In a grease-filled gearbox, an 11-tooth pinion (normal module 0.5, 15° left-hand, profile shift +0.35, face 9.5 mm) drives this gear at 5:1, with 17.08 mm between axes. The gear sits on an 8.03 mm ground seat, 8 mm long, against a shoulder at its front; another gear turns 1 mm behind the seat's end and comes within 4.8 mm of this gear's axis, so nothing may stand out there. It passes up to 2.2 N m to its shaft in both directions, and 6,000 are wanted a year.

The ratio gives 55 teeth, and the mating pinion fixes the 15° right-hand helix. A shift of −0.35 cancels the pinion's, so the axes stay at 17.08 mm. The gear is turned from 16MnCr5, hobbed, case-hardened and ground in the bore.

It is a plain disc, 8 mm wide and 29.1 mm over the tips. A hub would run into the gear behind it. The width fills the seat and stays inside the 9.5 mm face of the driving pinion.

No key is needed. The 8.00 mm bore has 0.03 mm of interference on the seat, which gives about 360 MPa of pressure. With a friction of 0.12 the joint slips only at about 32 N m, against 2.2 N m. Chamfers of 0.3 mm lead the bore on and break the tooth ends.

The model, in build123d:

```python
"""Second wheel."""

import math
from typing import NamedTuple
from build123d import *

def tan(degrees):
    return math.tan(math.radians(degrees))


def polar(radius, degrees):
    return radius * math.cos(math.radians(degrees)), radius * math.sin(math.radians(degrees))


class Gear(NamedTuple):
    """An involute gear of 20 degrees: normal module, helix (+ is right-handed), profile shift, face width, backlash."""
    module: float
    teeth: int
    helix: float
    shift: float
    width: float
    backlash: float

    @property
    def pitch_r(self):
        return self.module * self.teeth / 2 / math.cos(math.radians(self.helix))

    @property
    def tip_r(self):
        return self.pitch_r + self.module * (1 + self.shift)

    @property
    def root_r(self):
        return self.pitch_r - self.module * (1.25 - self.shift)

    @property
    def twist(self):
        """Degrees that the teeth turn in one millimetre of face."""
        return math.degrees(tan(self.helix) / self.pitch_r)


WHEEL_2 = Gear(0.5, 55, 15, -0.35, 8, 0.03)
LEAD_IN = 0.3
WHEEL_2_BORE = 8


def section(points):
    """Half a turned piece, from (radius, z) corners."""
    with BuildSketch(Plane.XZ) as half:
        Polygon(*points, align=None)
    return half.sketch


def tooth_outline(gear):
    """The transverse section, with a tooth on +x."""
    pressure = math.atan(tan(20) / math.cos(math.radians(gear.helix)))
    base_r = gear.pitch_r * math.cos(pressure)
    involute = lambda angle: math.tan(angle) - angle
    at_base = (math.pi / 2 + 2 * gear.shift * tan(20)) / gear.teeth - gear.backlash / 2 / gear.pitch_r + involute(pressure)
    half = lambda r: math.degrees(at_base - involute(math.acos(min(base_r / r, 1))))
    foot_r, pitch = max(base_r, gear.root_r + 0.3 * gear.module), 360 / gear.teeth
    flank = [(r, half(r)) for r in (foot_r, 0.6 * foot_r + 0.4 * gear.tip_r, gear.tip_r)]
    root = (gear.root_r, min(half(foot_r) + math.degrees(0.1 * gear.module / gear.root_r), 0.45 * pitch))
    edges = []
    for k in range(gear.teeth):
        rise, fall = ([polar(r, k * pitch + side * a) for r, a in (root, *flank)] for side in (-1, 1))
        edges += [Edge.make_line(*rise[:2]), Edge.make_three_point_arc(*rise[1:]), Edge.make_three_point_arc(rise[3], polar(gear.tip_r, k * pitch), fall[3]),
                  Edge.make_three_point_arc(*fall[:0:-1]), Edge.make_line(fall[1], fall[0]), Edge.make_line(fall[0], polar(root[0], (k + 1) * pitch - root[1]))]
    return Face(Wire(edges))


def teeth(gear, z=0.0):
    """The toothed cylinder from z upward."""
    face = Pos(0, 0, z) * tooth_outline(gear)
    if not gear.helix:
        return Solid.extrude(face, (0, 0, gear.width))
    return Solid.extrude_linear_with_rotation(face, (0, 0, z), (0, 0, gear.width), gear.twist * gear.width)


def blank_section(gear, bore_d, z=0.0, edge=LEAD_IN):
    """A gear's blank; it passes the tips, so that only its chamfers cut the teeth."""
    r, b, top = gear.tip_r, bore_d / 2, z + gear.width
    inside = [(b + edge, top), (b, top - edge), (b, z + edge), (b + edge, z)] if bore_d else [(0, top), (0, z)]
    return section([(r - edge, z), (r + 0.1, z + edge + 0.1), (r + 0.1, top - edge - 0.1), (r - edge, top), *inside])


gear = WHEEL_2
bore_d = WHEEL_2_BORE

with BuildPart() as toothed:
    add(teeth(gear))
    revolve(blank_section(gear, bore_d), Axis.Z, mode=Mode.INTERSECT)

result = toothed.part
```
